Design the propeller that turns anticlockwise, seen from above, on a 45 g indoor toy with four rotors. It blows downward and carries a quarter of the weight, 0.11 N, at about 31,000 rpm; the motor can hold 0.65 mN·m there. The cage and arms take about 15% of the thrust, so the propeller must give 0.13 N.

Datum is the top face of the motor can, on the shaft's axis. The shaft is 0.8 mm thick and plain, and ends at +4.5 mm. A fixed collar round it reaches +1 mm. The nearest fixed post stands 21 mm from the axis, up to +4.5 mm, and the neighbouring rotors turn 43 mm away. The cage overhead starts at +14 mm.

Blades will strike curtains and fingertips. Once the cage's four screws are out, owners pull off a damaged one and push on a spare without tools or glue. We need 400,000 a year.

Lift from little power wants the largest disc that fits. A diameter of 38 mm leaves 2 mm to the post and 5 mm to the next rotor's tips.

To give 0.13 N, the air must pass this disc at about 6.9 m/s. A pitch of 25 mm advances 12.9 m/s at 31,000 rpm, nearly twice that, which leaves the blades an angle to work at. Toward the hub the twist is held at 33°.

PP, injection moulded, bends in a strike. Measured along the shaft, the two blades are 0.9 mm thick in the middle and 0.5 mm at the edges, so that the melt fills them, and the tip corners are rounded. Square to the blade, the middle is about 0.75 mm near the hub and 0.88 mm at the tip.

The 4 mm hub has a 0.75 mm bore for the 0.8 mm shaft, so it holds by its own grip. The bore is 3.2 mm deep with a lead-in. The shaft stops on its floor, which sets the hub 0.3 mm above the collar every time.

The part in build123d (millimetres):

```python
"""Propeller CCW.

The origin is on the shaft's axis in the plane of the blades, 5 mm above the top face of the motor can; z is up.
MOTOR_TOP_Z and PROP_Z are heights above the ground that the toy stands on.
"""

from functools import cache
from math import pi, radians, tan
from build123d import *

ON_FLOOR = (Align.CENTER, Align.CENTER, Align.MIN)
SHAFT_D = 0.8
SHAFT_L = 4.5
MOTOR_TOP_Z = 26
PROP_R, PROP_PITCH, PROP_ROOT_ANGLE = 19, 25, 33
PROP_Z = 31  # plane of the blades
PROP_HUB_D, PROP_HUB_BELOW, PROP_HUB_ABOVE = 4, 3.7, 2.6
PROP_BORE = SHAFT_D - 0.05  # the trade's bore for a 0.8 shaft; the PP takes a set at the first fitting
BLADE_T, BLADE_EDGE, BLADE_CAMBER = 0.9, 0.5, 0.45  # thick enough for PP to fill
BLADE = [(1, 1.2, -1.2), (3, 1.6, -1.8), (5.5, 2.4, -2.8), (9, 3, -3.4), (12.5, 3, -3.3), (16, 2.7, -2.9), (19.5, 2.2, -2.2)]  # radius, leading and trailing edge
BLADE_TIP_CORNER = 1.8


def turned(angles):
    """Places turned about the vertical axis."""
    return [Rotation(0, 0, a) for a in angles]


def blade_chord(r, lead, trail):
    """Trailing edge, crest and leading edge of a blade's middle line at radius r."""
    slope = min(PROP_PITCH / (2 * pi * r), tan(radians(PROP_ROOT_ANGLE)))
    middle = (lead + trail) / 2
    return Vector(trail, trail * slope), Vector(middle, middle * slope + BLADE_CAMBER), Vector(lead, lead * slope)


@cache
def make_propeller_ccw():
    with BuildPart() as blade:
        for r, lead, trail in BLADE:
            tail, crest, nose = blade_chord(r, lead, trail)
            edge, belly = Vector(0, BLADE_EDGE / 2), Vector(0, BLADE_T / 2)
            with BuildSketch(Plane.YZ.offset(r)):
                with BuildLine():
                    ThreePointArc(tail + edge, crest + belly, nose + edge)
                    Line(nose + edge, nose - edge)
                    ThreePointArc(nose - edge, crest - belly, tail - edge)
                    Line(tail - edge, tail + edge)
                make_face()
        loft()
        with BuildSketch() as tip:
            Trapezoid(5 * BLADE[-1][1] + 6, PROP_R, 73, rotation=-90, align=(Align.CENTER, Align.MIN))
            fillet(tip.vertices().group_by(Axis.X)[-1], BLADE_TIP_CORNER + 0.8)
        extrude(amount=PROP_HUB_ABOVE, both=True, mode=Mode.INTERSECT)
    with BuildPart() as propeller:
        r = PROP_HUB_D / 2
        with BuildSketch(Plane.XZ) as hub:
            Polygon((0, -PROP_HUB_BELOW), (r - 0.25, -PROP_HUB_BELOW), (r, -1.4), (r, 1.4), (r - 0.05, PROP_HUB_ABOVE), (0, PROP_HUB_ABOVE), align=None)
            fillet(hub.vertices().group_by(Axis.Y)[-1].sort_by(Axis.X)[-1], 1.2)
        revolve(axis=Axis.Z)
        with Locations(*turned((0, 180))):
            add(blade.part)
        with Locations((0, 0, -PROP_HUB_BELOW)):  # the shaft stops at the floor of the bore
            Cylinder(PROP_BORE / 2, MOTOR_TOP_Z + SHAFT_L - PROP_Z + PROP_HUB_BELOW, align=ON_FLOOR, mode=Mode.SUBTRACT)
            Cone(PROP_BORE / 2 + 0.3, PROP_BORE / 2, 0.3, align=ON_FLOOR, mode=Mode.SUBTRACT)
    return propeller.part


result = make_propeller_ccw()
```
